A robot's camera head, about 2 kg, pans on top of a tube mast. This part joins the two. Rain gets into the turning hood above and must not reach the mast or its wires.

Heights are from the mast's top end, on its axis:

- Mast tube: 50.8 mm outside, with two opposite M4 threads 27 mm below its end.
- Pan servo: 56 mm across, standing upright, held from above by four M3 screws on a 48 mm circle. Its turning face must come 41 mm up.
- The servo is 30 mm high to that face, with a 14 mm bore for the wires. The turning head seals this bore round them, so no rain comes down it.
- The servo's own plug enters its underside from below, 11 mm off the axis.
- The turning head starts at 41 mm and is 150 mm across; the base should shield the servo below it.
- Outdoors, -20 to 60 °C, on a vehicle that jolts.
- 40 a year.

Nearly every surface is round about the mast's axis, so I turn it from 6061 in two chuckings. A socket 35 mm deep, bored to 51.1 mm, slips over the tube and has two cross holes for the M4 screws.

The floor's top is at 11 mm, which puts the servo's face at 41. Water is kept out by height. The servo stands on a central land, and round it runs a gutter 3 mm deep, from 56 to 140 mm across, with four 5.5 mm drains. Water leaves before it can climb to the joint. In the land, a recess 2.7 mm deep round the 30 mm wire hole takes a foam ring that the servo squeezes.

A 3 mm rim rises to 40 mm and shields the servo, with 1 mm left below the turning head. Under the floor a cone leads the load into the socket.

CAD program (FreeCAD, mm):

```python
"""Head base. The pan servo closes its bore, on a gasket in a land that stands above the drained gutter."""

import FreeCAD as App
import Part
from FreeCAD import Vector
from math import cos, radians, sin, tan

GASKET_SEAT = 2.7
GASKET_W = 6
PITCH = {3: 0.5, 4: 0.7, 5: 0.8, 6: 1, 8: 1.25, 10: 1.5, 12: 1.5, 16: 1.5}  # ISO 261; M12 and M16 are gland threads, EN 60423
CLEAR = {3: 3.4, 4: 4.5, 5: 5.5, 6: 6.6, 8: 9, 10: 11, 16: 16.5}  # ISO 273
LEAD_IN = 0.5
DECK_Z = 400
MAST_D = 50.8
MAST_FOOT = (88, 8, 40)
MAST_TOP = 825
COLLAR_Z = 705
COLLAR_H = 60
HEAD_D = 150
HEAD_FLOOR = 11
HEAD_SOCKET = 35
GUTTER = 3
DRAIN_D = 5.5
SERVO_D = 56
SERVO_OUT = 30
SERVO_PCD = 48
PAN_Z = MAST_TOP + HEAD_FLOOR + SERVO_OUT


def spots(points, z=0):
    """Places on a level face, each with its z axis out of the metal."""
    return [(Vector(x, y, z), Vector(0, 0, 1)) for x, y in points]


def polar(r, angle):
    return r * cos(radians(angle)), r * sin(radians(angle))


def ring(pcd, count, z=0, start=0):
    return spots([polar(pcd / 2, start + 360 * k / count) for k in range(count)], z)


def spokes(d, count, z, start=0):
    """Places round a drum, each with its z axis outward."""
    angles = [start + 360 * k / count for k in range(count)]
    return [(Vector(*polar(d / 2, a), z), Vector(*polar(1, a), 0)) for a in angles]


def spun(profile):
    """Revolves (radius, z) corners about z; a third number rounds that corner, or chamfers it if negative."""
    corners = []
    for before, p, after in zip([profile[-1], *profile], profile, [*profile[1:], profile[0]]):
        corner = Vector(p[0], 0, p[1])
        if len(p) == 2:
            corners.append([corner])
            continue
        u = (Vector(before[0], 0, before[1]) - corner).normalize()
        v = (Vector(after[0], 0, after[1]) - corner).normalize()
        if p[2] < 0:
            corners.append([corner - u * p[2], corner - v * p[2]])
        else:
            half = u.getAngle(v) / 2
            setback = p[2] / tan(half)
            middle = corner + (u + v).normalize() * (p[2] / sin(half) - p[2])
            corners.append([corner + u * setback, middle, corner + v * setback])
    edges = []
    for points, following in zip(corners, [*corners[1:], corners[0]]):
        if len(points) == 3:
            edges.append(Part.Arc(*points).toShape())
        elif len(points) == 2:
            edges.append(Part.makeLine(*points))
        edges.append(Part.makeLine(points[-1], following[0]))
    return Part.Face(Part.Wire(edges)).revolve(Vector(0, 0, 0), Vector(0, 0, 1), 360)


def drill(shape, places, d, depth):
    return shape.cut([Part.makeCylinder(d / 2, depth, point, -axis) for point, axis in places])


def tap(shape, places, m, depth, pitches=3):
    """A blind thread, drilled so many pitches deeper."""
    shape = drill(shape, places, round(m - PITCH[m] + 0.01, 1), depth + pitches * PITCH[m])
    return drill(shape, places, m, depth)


BREAK = -LEAD_IN
MAST_WAY = 30
MAST_BORE, MAST_Z = MAST_D + 0.3, DECK_Z + MAST_FOOT[1]
MAST_PINS = [MAST_Z + 18, COLLAR_Z + COLLAR_H / 2, MAST_TOP - HEAD_SOCKET + 8]  # heights of the pairs of screws in the tube
SOCKET_D = 62
GUTTER_SECTION = [(SERVO_D / 2, HEAD_FLOOR), (SERVO_D / 2, HEAD_FLOOR - GUTTER), (HEAD_D / 2 - 5, HEAD_FLOOR - GUTTER), (HEAD_D / 2 - 5, HEAD_FLOOR)]

top, r, bore, seat = PAN_Z - MAST_TOP - 1, HEAD_D / 2, MAST_WAY / 2, HEAD_FLOOR - GASKET_SEAT
base = spun([(MAST_BORE / 2, -HEAD_SOCKET, BREAK), (SOCKET_D / 2, -HEAD_SOCKET, BREAK), (SOCKET_D / 2, -20), (42, 5), (r, 5, 4), (r, top, BREAK), (r - 3, top), (r - 3, HEAD_FLOOR),
             (bore + GASKET_W, HEAD_FLOOR), (bore + GASKET_W, seat), (bore, seat), (bore, 0), (MAST_BORE / 2, 0)])
base = base.cut(spun(GUTTER_SECTION))
base = tap(base, ring(SERVO_PCD, 4, HEAD_FLOOR, 45), 3, 6)
base = drill(base, spokes(SOCKET_D, 2, MAST_PINS[2] - MAST_TOP, 90), CLEAR[4], 8)
base = drill(base, ring(HEAD_D - 40, 4, HEAD_FLOOR), DRAIN_D, HEAD_FLOOR)  # drains

result = base
Part.show(result)
```
